The robot's base ends in a connector box, and this part closes it and carries everything that plugs in. IP54, oil mist, 400 a year.

Origin: the middle of the box's milled face, which is 168 high, 168 wide at the foot and about 162 at the top. Six M5 threads lie at x 0 and ±74, y ±75. The opening is 130 wide and 134 high, and everything behind the part must pass through it. Between the face and the part lies a gasket of closed-cell nitrile sponge, 2 thick and squeezed to 1.2.

It carries:
- a connector: cut-out 35 × 112, flange 43 × 140, four M4 on 32 × 130
- a battery holder: cut-out 68 × 58, flange 74 × 80, two M4 70 apart on its centre line, and two M3 at (−22, −35) and (22, 35) from its middle
- inside, a 54 × 40 circuit board with holes on 46 × 32
- an M12 air fitting, 17 across flats
- an M5 earth screw

Fitters remove it complete, with its wiring.

Everything here is a hole in a flat face, so a laser-cut S235 plate does the job without tooling. It measures 162 by 164 mm, which follows the box's narrower top edge.

At 4 mm thick it takes threads directly: five pitches of M5 and nearly six of M4. No loose nuts are needed behind the connector or battery holder.

The connector stands upright at x −42. The battery holder goes beside it at (30, 28), with 13.5 mm between the flanges. The circuit board fits in the space below the holder, at (34, −38), on four pressed-in standoffs. The air fitting and earth screw fill the strip between connector and board. All the bodies behind the plate pass through the 130 by 134 mm opening, so the plate comes away with its wiring attached.

The part in build123d (millimetres):

```python
"""Rear plate, seen from outside the box: x to the right, y up. z = 0 is its inner face, 1.2 outside the box's milled face, on the gasket."""

import math
from typing import NamedTuple
from build123d import *

STOCK = 3
PITCH = {2: 0.4, 3: 0.5, 4: 0.7, 5: 0.8, 6: 1, 8: 1.25, 10: 1.5, 12: 1.75}
CLEAR = {2: 2.4, 3: 3.4, 4: 4.5, 5: 5.5, 6: 6.6, 8: 9, 10: 11}
DRILL_POINT = 140
TICK = (1, 0.3)
PLATE_FROM = 7
BOX_WIDE = 168
BOX_TOP = 175
SHEET = 4
K_FACTOR = 0.38
SOCKET_Y, BATTERY_AT, BOARD_AT, AIR_AT, EARTH_AT = -42, (30, 28), (34, -38), (-5, -50), (-8, -26)  # on the rear plate
BOARD_HOLES = (46, 32)


def grid(wide, high, x=0, y=0):
    return [(x + i * wide / 2, y + j * high / 2) for j in (-1, 1) for i in (-1, 1)]


Z = Vector(0, 0, 1)


class Seat(NamedTuple):
    """A milled recess under a face: round (size is its diameter) or oblong. With no depth it is a spot face."""
    name: str
    face: Plane
    size: float | tuple
    depth: float = 0
    lead: float = 0
    fit: bool = False
    cored: float = 0  # the diameter that is open before this cut
    over: float = STOCK + 1  # how high the metal may stand above the face
    ledge: float = 0  # the diameter that is open under a cast ledge at the floor


class Holes(NamedTuple):
    """Like holes in one face: "drill", "tap" or "ream". sink is a counterbore's diameter and depth."""
    name: str
    face: Plane
    points: list
    kind: str
    d: float
    depth: float
    through: bool = False
    sink: tuple = ()
    fine: float = 0
    drilled: float = 0  # a tap drill that runs on as a passage
    countersink: float = 0

    @property
    def pitch(self):
        return self.fine or PITCH[self.d]

    @property
    def pilot(self):
        """The drill's diameter, and the depth to which it is full."""
        if self.kind == "tap":
            return round(self.d - self.pitch + 0.01, 1), self.drilled or self.depth + (0 if self.through else 3 * self.pitch)
        if self.kind == "ream":
            return self.d - 0.2, self.depth + (0 if self.through else 1.5)
        return self.d, self.depth

    def places(self, lift=0):
        """Where the heads of the screws bear."""
        return [self.face.location * Pos(x, y, lift - (self.sink[1] if self.sink else 0)) for x, y in self.points]


class Pass(NamedTuple):
    """A straight pass of an end mill along the x of its floor: a groove, or a flat on an upright wall."""
    name: str
    face: Plane
    run: float
    cutter: float
    over: float  # how high the metal may stand above the floor


def tick(face, length):
    return Pass("tick of the zero mark", face.offset(-TICK[1]), length, TICK[0], TICK[1] + 0.2)


def outline(nodes, plane=Plane.XY):
    """A closed outline, counter-clockwise. A node is a corner (x, y), a rounded corner (x, y, r) or a hub (x, y, r, HUB)."""
    radii = [n[2] if len(n) == 4 else 0 for n in nodes]
    runs = []
    for k, node in enumerate(nodes):
        j = (k + 1) % len(nodes)
        a, b = Vector(node[:2]), Vector(nodes[j][:2])
        out = (b - a).normalized().rotate(Axis.Z, math.degrees(math.asin((radii[k] - radii[j]) / (b - a).length)) - 90)
        runs.append([a + out * radii[k], b + out * radii[j]])
    ways = [(b - a).normalized() for a, b in runs]
    for k, node in enumerate(nodes):
        if len(node) == 3:
            back = node[2] * math.tan(math.radians(ways[k - 1].get_angle(ways[k])) / 2)
            runs[k - 1][1] -= ways[k - 1] * back
            runs[k][0] += ways[k] * back
    edges = []
    for k, node in enumerate(nodes):
        if len(node) > 2:
            edges.append(Edge.make_tangent_arc(runs[k - 1][1], ways[k - 1], runs[k][0]))
        edges.append(Edge.make_line(*runs[k]))
    return plane * Face(Wire(edges))


HUB = "hub"


def disc(r, x=0, y=0):
    return Face(Wire.make_circle(r, Plane((x, y, 0))))


def oblong(wide, high, r, x=0, y=0):
    return outline([(x + i * wide / 2, y + j * high / 2, r) for i, j in ((-1, -1), (1, -1), (1, 1), (-1, 1))])


def slot(length, wide, x=0, y=0):
    return outline([(x - (length - wide) / 2, y, wide / 2, HUB), (x + (length - wide) / 2, y, wide / 2, HUB)])


def round_body(section, plane=Plane.XY):
    """A half section of (r, height) corners, turned about the plane's axis."""
    return plane * Solid.revolve(outline(section, Plane.XZ), 360, Axis.Z)


def prism(face, plane, length):
    return Solid.extrude(plane * face, plane.z_dir * length)


def cutters(cut):
    """The metal that a seat, a pass or a set of holes takes away."""
    if isinstance(cut, Pass):
        return [prism(slot(cut.run + cut.cutter, cut.cutter), cut.face, cut.over)]
    if isinstance(cut, Seat):
        if isinstance(cut.size, tuple):
            return [prism(oblong(*cut.size, 10), cut.face.offset(-cut.depth), cut.depth + cut.over)]
        r = cut.size / 2
        mouth = [(r, -cut.lead), (r + cut.lead, 0), (r + cut.lead, 0.05), (0, 0.05)] if cut.lead else [(r, cut.over), (0, cut.over)]
        return [round_body([(0, -cut.depth), (r, -cut.depth), *mouth], cut.face)]
    r, (drill, deep) = cut.d / 2, cut.pilot
    tip = deep + drill / 2 / math.tan(math.radians(DRILL_POINT / 2))
    if cut.through:
        section = [(0, -cut.depth - 1), (r, -cut.depth - 1)]
    else:
        section = [(0, -tip), (drill / 2, -deep)] + ([(drill / 2, -cut.depth), (r, -cut.depth)] if drill < cut.d else [])
    top = max(cut.sink[0] if cut.sink else cut.d, cut.countersink) / 2
    mouth = [(r, -cut.sink[1]), (top, -cut.sink[1])] if cut.sink else [(r, r - top)] if cut.countersink else []
    section += mouth + [(top + 2 * bool(cut.countersink), 2), (0, 2)]
    hole = round_body(section)
    return [cut.face.location * Pos(x, y) * hole for x, y in cut.points]


def machine(cuts):
    """Cuts seats, passes and holes into the part that is being built."""
    for kind in (Seat, Pass, Holes):
        if tools := [tool for cut in cuts if isinstance(cut, kind) for tool in cutters(cut)]:
            add(tools, mode=Mode.SUBTRACT)


def allowance(angle, thickness):
    """The flat length of a bend whose inner radius is one thickness."""
    return math.radians(abs(angle)) * thickness * (1 + K_FACTOR)


def folded(flat, thickness, bends):
    """A blank in x and y, folded along lines across x: (x of the bend's middle, angle), upward if positive."""
    strips, place, start = [], Location(), -1000
    for x, angle in [*bends, (1000, 0)]:
        end = x - allowance(angle, thickness) / 2
        strip = prism(flat, Plane.XY, thickness).intersect(Solid.make_box(end - start, 2000, thickness + 2, Plane((start, -1000, -1)))).solids()[0]
        strips.append(place * strip)
        if angle:
            hinge = Axis((end, 0, 2 * thickness if angle > 0 else -thickness), (0, -1 if angle > 0 else 1, 0))
            strips.append(place * Solid.revolve(strip.faces().sort_by(Axis.X)[-1], abs(angle), hinge))
            start = x + allowance(angle, thickness) / 2
            place = place * Pos(hinge.position) * Rot(0, -angle, 0) * Pos(-hinge.position) * Pos(end - start, 0, 0)
    return strips


BOX_BOLTS = grid(BOX_WIDE - 20, BOX_TOP - PLATE_FROM - 18) + [(0, side * (BOX_TOP - PLATE_FROM - 18) / 2) for side in (-1, 1)]


class Blank(NamedTuple):
    """A laser-cut blank: its outline with windows, plain holes (x, y, d), tapped holes (x, y, m), bends and engraved ticks (from, to)."""
    face: Face
    thickness: float
    holes: list = []
    taps: list = []
    bends: list = []
    ticks: list = []

    @property
    def flat(self):
        return self.face.cut(*[disc(d / 2, x, y) for x, y, d in self.holes + self.taps]).faces()[0]

    def on(self, x, y=0):
        """Where a point of the blank's underside comes to lie."""
        place = Location()
        for at, angle in self.bends:
            if x > at:
                length = allowance(angle, self.thickness)
                hinge = Vector(at - length / 2, 0, 2 * self.thickness if angle > 0 else -self.thickness)
                place = place * Pos(hinge) * Rot(0, -angle, 0) * Pos(-hinge) * Pos(-length, 0, 0)
        return place * Pos(x, y, 0)


def sized(points, d):
    return [(x, y, d) for x, y in points]


SOCKET_CUT = (35, 112)
SOCKET_PITCH = (32, 130)
SOCKET_BOLTS = grid(*SOCKET_PITCH, SOCKET_Y)
BATTERY_CUT, BATTERY_BOLTS = (68, 58), [(BATTERY_AT[0], BATTERY_AT[1] + side * 35) for side in (-1, 1)]
HOLDER_SCREWS = [(-22, -35), (22, 35)]
STANDOFFS = grid(*BOARD_HOLES, *BOARD_AT)
REAR_OUTLINE = oblong(BOX_WIDE - 6, BOX_TOP - PLATE_FROM - 4, 5)
REAR_PLATE = Blank(REAR_OUTLINE - oblong(*SOCKET_CUT, 2, SOCKET_Y) - oblong(*BATTERY_CUT, 2, *BATTERY_AT), SHEET,
                   sized(BOX_BOLTS, CLEAR[5]) + sized(STANDOFFS, 4.2) + [(*AIR_AT, 12.2)], sized(SOCKET_BOLTS + BATTERY_BOLTS, 4) + [(*EARTH_AT, 5)]
                   + [(BATTERY_AT[0] + x, BATTERY_AT[1] + y, 3) for x, y in HOLDER_SCREWS])
blank = REAR_PLATE

with BuildPart() as piece:
    add(folded(blank.flat, blank.thickness, blank.bends))
    for a, b in ((Vector(*a, blank.thickness), Vector(*b, blank.thickness)) for a, b in blank.ticks):
        machine([tick(Plane((a + b) / 2, b - a, Z), (b - a).length)._replace(cutter=TICK[0] / 2)])

result = piece.part
```
